Background: a desktop robot lifts cards with a vacuum tool that students pull off and push on by hand. This is the half toward the arm. Datum: tool axis, mounting face z 0.

- Four toy-brick pins at (±4, ±4): 4.9 mm, 7.8 mm long, half-collar 6.2 x 0.8 mm, snap lip 5.5 mm beyond 6.2 mm. Their spacing scatters by ±0.07 mm between arm and tool.
- Arm's flange: 39 mm round, centred on the axis, against z 0. The pump's air must get out beside it.
- Contact block: 8 x 2.6 mm at y −9.3, bonded at z 3, cores leaving inward.
- Pump: 12 x 32 x 20 mm, centred at x 17.5, base at z 2. It blows its air into the housing.
- Cover: 55 mm square at z 20, recessed to z 24 over the pump, pilot holes for 2.2 x 9.5 mm screws at (±21, ±21).
- Loads: 250 g held 44 mm out; 1.06 N m about the axis at worst.
- 100 a year.

Pins that all fit tightly would jam with ±0.07 mm of scatter. Only the hole at (−4, −4) locates. The one across from it is a slot, 0.2 mm longer than its pin and pointing at the first, so it clocks the tool. The other two are 5.1 mm and only hold. At 1.06 N m the locating pair, 11.3 mm apart, takes 94 N each.

The body is an open PA12 box, printed and painted: 56 mm square, 20 mm high, 2 mm walls. Holes and slot are then milled in one set-up, since printing cannot hold these fits.

A boss up to z 9 gives the pins their depth and surrounds the contact block. A pocket with 0.15 mm of play all round holds the pump. Screws go in from the arm's side through four corner columns, so the face toward the work stays plain. Five 2 mm holes let out the pump's air.

The part in CadQuery (millimetres):

```python
"""Suction housing."""

import cadquery as cq

WALL = 2
PLAY = 0.3
CONTACT = (8, 2.6, 3)
CONTACT_Y = -9.3
CONTACT_PITCH = 2.54
BRICK_PITCH, BRICK_D, BRICK_L = 8, 4.9, 7.8  # toy-brick pin holes
BRICK_COLLAR, BRICK_COLLAR_L, BRICK_LIP, BRICK_STEP, BRICK_RAMP = 6.2, 0.8, 5.5, 6.2, 0.8
BRICK_ROOM = 0.2  # a tool's slot is so much longer than its pin, and its two holding holes so much wider
BOSS_D = 7
SUCKER_W = 56
SUCKER_CORNER = 7
SUCKER_H = 20
SUCKER_SCREWS = [(x, y) for x in (-21, 21) for y in (-21, 21)]
PUMP = (12, 32, 20)
PUMP_X = 17.5
CLEAR = {1.6: 1.8, 2: 2.2, 2.2: 2.5, 2.5: 2.7, 2.9: 3.2, 3: 3.4, 4: 4.5}
HEAD_ROOM = {1.6: 3.4, 2: 4.2, 2.2: 4.8, 2.5: 5, 2.9: 6}


def slab(w, d, r, z0, z1, x=0, y=0):
    """A plate with round corners."""
    return (
        cq.Workplane("XY", origin=(x, y, z0))
        .rect(w, d)
        .extrude(z1 - z0)
        .edges("|Z")
        .fillet(r)
    )


def pins(points, d, z0, z1):
    """Upright cylinders from z0 to z1."""
    return cq.Workplane("XY", origin=(0, 0, z0)).pushPoints(points).circle(d / 2).extrude(z1 - z0)


def contact_seat(body, floor, way_out):
    """A pocket from the tool face to the floor on which a contact block is bonded, and a slot on for its cores."""
    pocket = (
        cq.Workplane("XY", origin=(0, CONTACT_Y, 0))
        .rect(CONTACT[0] + PLAY, CONTACT[1] + PLAY)
        .extrude(floor)
    )
    slot = (
        cq.Workplane("XY", origin=(0, CONTACT_Y, floor))
        .rect(2 * (CONTACT_PITCH + 0.7), 2 * 0.8)
        .extrude(way_out - floor)
    )
    return body.cut(pocket).cut(slot)


def brick_recesses(body, points, room=0.0):
    """Room for half the collar and an undercut for the lip. A wider hole's step lies deeper, where the lip's ramp meets it."""
    step = BRICK_STEP + BRICK_RAMP * room / (BRICK_LIP - BRICK_D)
    return (
        body
        .cut(pins(points, BRICK_COLLAR + PLAY, 0, BRICK_COLLAR_L))
        .cut(pins(points, BRICK_LIP + PLAY, step, step + 3))
    )


def tool_holes(body):
    """One pin locates a tool, the pin across from it clocks it in a slot, and the other two only hold it on."""
    slot = (
        cq.Workplane("XY")
        .pushPoints([TOOL_SLOT])
        .slot2D(BRICK_D + BRICK_ROOM, BRICK_D, TOOL_SLOT_ANGLE)
        .extrude(BRICK_L)
    )
    body = (
        body
        .cut(pins([TOOL_PILOT], BRICK_D, 0, BRICK_L))
        .cut(pins(TOOL_HOLDS, BRICK_D + BRICK_ROOM, 0, BRICK_L))
        .cut(slot)
    )
    body = brick_recesses(body, [TOOL_PILOT, TOOL_SLOT])
    return brick_recesses(body, TOOL_HOLDS, BRICK_ROOM)


BRICK_HOLES = [(x * BRICK_PITCH / 2, y * BRICK_PITCH / 2) for x in (-1, 1) for y in (-1, 1)]
TOOL_PILOT, TOOL_HOLDS, TOOL_SLOT, TOOL_SLOT_ANGLE = BRICK_HOLES[0], BRICK_HOLES[1:3], BRICK_HOLES[3], 45  # the slot points at the pilot hole
CONTACT_FLOOR = CONTACT[2]  # in a tool


def make_suction_housing():
    inside, boss_top = SUCKER_W - 2 * WALL, BRICK_PITCH + 1
    body = slab(SUCKER_W, SUCKER_W, SUCKER_CORNER, 0, SUCKER_H).faces("<Z").edges().fillet(WALL)

    # the room, less the screw bosses
    room = slab(inside, inside, SUCKER_CORNER - WALL, WALL, WALL + SUCKER_H).cut(
        pins(SUCKER_SCREWS, BOSS_D + 2 * PLAY, WALL, WALL + SUCKER_H)
    )
    body = body.cut(room)

    body = body.union(slab(2 * BRICK_PITCH + 1, 2 * BRICK_PITCH + 5, 3, WALL, boss_top, y=-2))  # boss of the pins and the contacts
    body = body.union(slab(PUMP[0] + 3.4, PUMP[1] + 3.4, 2, WALL, boss_top, PUMP_X))  # pocket of the pump
    body = body.cut(slab(PUMP[0] + PLAY, PUMP[1] + PLAY, 1, WALL, SUCKER_H, PUMP_X))

    body = tool_holes(body)
    body = contact_seat(body, CONTACT_FLOOR, boss_top)
    body = body.cut(pins(SUCKER_SCREWS, HEAD_ROOM[2.2], 0, SUCKER_H - 5))
    body = body.cut(pins(SUCKER_SCREWS, CLEAR[2.2], SUCKER_H - 5, SUCKER_H))
    return body.cut(pins([(-22, 4 * k) for k in range(-2, 3)], 2, 0, WALL))  # exhaust


result = make_suction_housing()
```
